A terminal block's housing is open on one side, and this piece closes the pockets where the wires end, so that creepage to the rail, 7.5 mm from a wire's end across the open face, reaches 10 mm at 800 V. With x from the block's middle and z from the rail's back, its recess is 0.7 mm deep, from x = -14.8 to 14.8 and z = 11.05 to 17.8, its lower edge raised to 12.35 from x = -6.7 to -3.9, open up to the bar within x = ±14.3, with 1.2 mm holes at (±4.25, 16) and a groove 0.6 wide and 1.5 deep along z = 12 that rises to 13.45 over a latch opening near x = -6. Copper collars stand 0.65 mm behind the open face between x = ±5.5 and ±14.2, and the bar above them, underside at z = 18.45, needs its front edge supported; V-0, up to 105 °C, 2,000,000 a year and never reopened.

The straight path from a wire's end to the rail is about 7.5 mm, so a flat lid would not do. A tongue 1.4 mm high fills the groove, and the path round it becomes 7.5 + 2 x 1.4 = 10.3 mm.

The plate is 0.6 mm thick, injection moulded in PA6 V0 and welded in ultrasonically, as it never has to open. Two pins, 1.2 mm thick and 2.5 long, locate it. In front of the collars it is thinned to 0.5 mm, which leaves them 0.05 mm of room. Shallow pads at both ends bring the outside flush with the housing.

Four lugs rise to z = 18.4, just under the bar's front edge, and carry it. The outer two sit here and not on the housing, because ledges there would block the collars when the bar goes in sideways. The lower edge steps up near x = -6 to clear the latch opening.

The part in FreeCAD (millimetres):

```python
"""Cover, drawn as welded; y = 0 is the plate's outer face, 0.1 mm behind the housing's open face.
As moulded (welded = False), pins and tongue have a slim pilot on a thick root; the weld melts the root into the room round the pilot."""

import math

import FreeCAD as App
import Part
from FreeCAD import Vector

BAR_Z = 18.45
PLAY = 0.1
COVER_T = 0.6
PAD_H = 0.1
LUGS, NOTCH_AT, NOTCH_D = [(-6.5, -3.6, 0), (3, 6.5, 0)], (-2.7, 18.25), 1.9
END_LUGS = [(-14.05, -13.1, -PAD_H), (13.1, 14.05, -PAD_H)]  # the ledges under the bar's ends, on the cover so that the collars pass
PINS, PIN_D, PIN_L, SEAM_H = [(-4.25, 16), (4.25, 16)], 1.2, 2.5, 1.4  # pins and tongue as welded
SHEAR, WELD_DEPTH = 0.25, 0.6  # ultrasonic shear joint: as moulded, their roots are so much too thick on each side
SLOT_FLOOR = BAR_Z - 0.05
COLLAR_POCKET = [(5.45, 18.6), (5.45, 15.65), (13.4, 13.65), (14.3, 17.2), (14.3, 18.6)]  # outline of the housing's pocket for a collar; the cover is thinned there
COVER = [(-14.35, 17.5, 1), (-14.35, 11.35, 0.5), (-7.6, 11.35, 0.4), (-6.75, 12.55, 0.5), (-3.8, 12.55, 1.2), (-3.15, 11.35),
         (14.35, 11.35, 0.5), (14.35, 17.5, 1)]
PAD = [(6.5, 17.5), (6.5, 16.3, 0.5), (14.35, 16.3), COVER[-1]]
SEAM = [(-13.9, 11.7), (-7.75, 11.7), (-6.9, 12.85), (-3.65, 12.85), (-3, 11.7), (13.9, 11.7),
        (13.9, 12.3), (-2.65, 12.3), (-3.3, 13.45), (-7.2, 13.45), (-8.05, 12.3), (-13.9, 12.3)]


def flipped(rows):
    """The mirror image of a run of corners, in reverse order."""
    return [(-x, *rest) for x, *rest in reversed(rows)]


def outline(rows, y=0.0):
    """A face from corners and their radii, parallel to the open side, y behind the plate's outer face."""
    points = [Vector(row[0], y, row[1]) for row in rows]
    corners = []  # start, middle and end of each corner's arc
    for i, row in enumerate(rows):
        p = points[i]
        radius = row[2] if len(row) > 2 else 0
        if not radius:
            corners.append((p, None, p))
            continue
        to_last = (points[i - 1] - p).normalize()
        to_next = (points[(i + 1) % len(points)] - p).normalize()
        half = to_last.getAngle(to_next) / 2
        inward = (to_last + to_next).normalize()
        reach = radius / math.tan(half)
        corners.append((p + to_last * reach, p + inward * (radius / math.sin(half) - radius), p + to_next * reach))
    edges = []
    for i, (start, middle, end) in enumerate(corners):
        edges.append(Part.makeLine(corners[i - 1][2], start))
        if middle is not None:
            edges.append(Part.Arc(start, middle, end).toShape())
    return Part.Face(Part.Wire(edges))


welded = True

steps = [(0, PIN_L, SEAM_H)] if welded else [(SHEAR, WELD_DEPTH, WELD_DEPTH), (-PLAY / 2, PIN_L - 0.4, SEAM_H - 0.4)]

cover = outline(COVER).extrude(Vector(0, COVER_T, 0))
added = [outline(rows).extrude(Vector(0, -PAD_H, 0)) for rows in (PAD, flipped(PAD))]
for start, end, face in LUGS + END_LUGS:  # they carry the bar's front edge
    profile = [(face, 17), (COVER_T, 17), (COVER_T, SLOT_FLOOR), (face + 0.15, SLOT_FLOOR), (face, 17.8), (face, 17)]
    lug = Part.Face(Part.makePolygon([Vector(start, y, z) for y, z in profile]))
    added.append(lug.extrude(Vector(end - start, 0, 0)))
cover = cover.multiFuse(added).removeSplitter()

x, z = NOTCH_AT
r = NOTCH_D / 2
low_left, low_right = Vector(x - r, 0, z - r), Vector(x + r, 0, z - r)
top_left, top_right = Vector(x - r, 0, z + r), Vector(x + r, 0, z + r)
notch = Part.Face(Part.Wire([
    Part.Arc(low_left, Vector(x, 0, z - 2 * r), low_right).toShape(),
    Part.makeLine(low_right, top_right),
    Part.Arc(top_right, Vector(x, 0, z + 2 * r), top_left).toShape(),
    Part.makeLine(top_left, low_left),
]))
cover = cover.cut(notch.extrude(Vector(0, COVER_T, 0)))

for rows in (COLLAR_POCKET, flipped(COLLAR_POCKET)):  # room for the collars
    cover = cover.cut(outline(rows, COVER_T).extrude(Vector(0, -PAD_H, 0)))

for grow, pin_length, tongue_height in steps:
    pins = [Part.makeCylinder(PIN_D / 2 + grow, pin_length, Vector(x, COVER_T, z), Vector(0, 1, 0)) for x, z in PINS]
    seam = outline(SEAM, COVER_T)
    if grow:
        seam = seam.makeOffset2D(grow, join=2)
    tongue = seam.extrude(Vector(0, tongue_height, 0))
    cover = cover.multiFuse(pins + [tongue]).removeSplitter()

result = cover
Part.show(result)
```
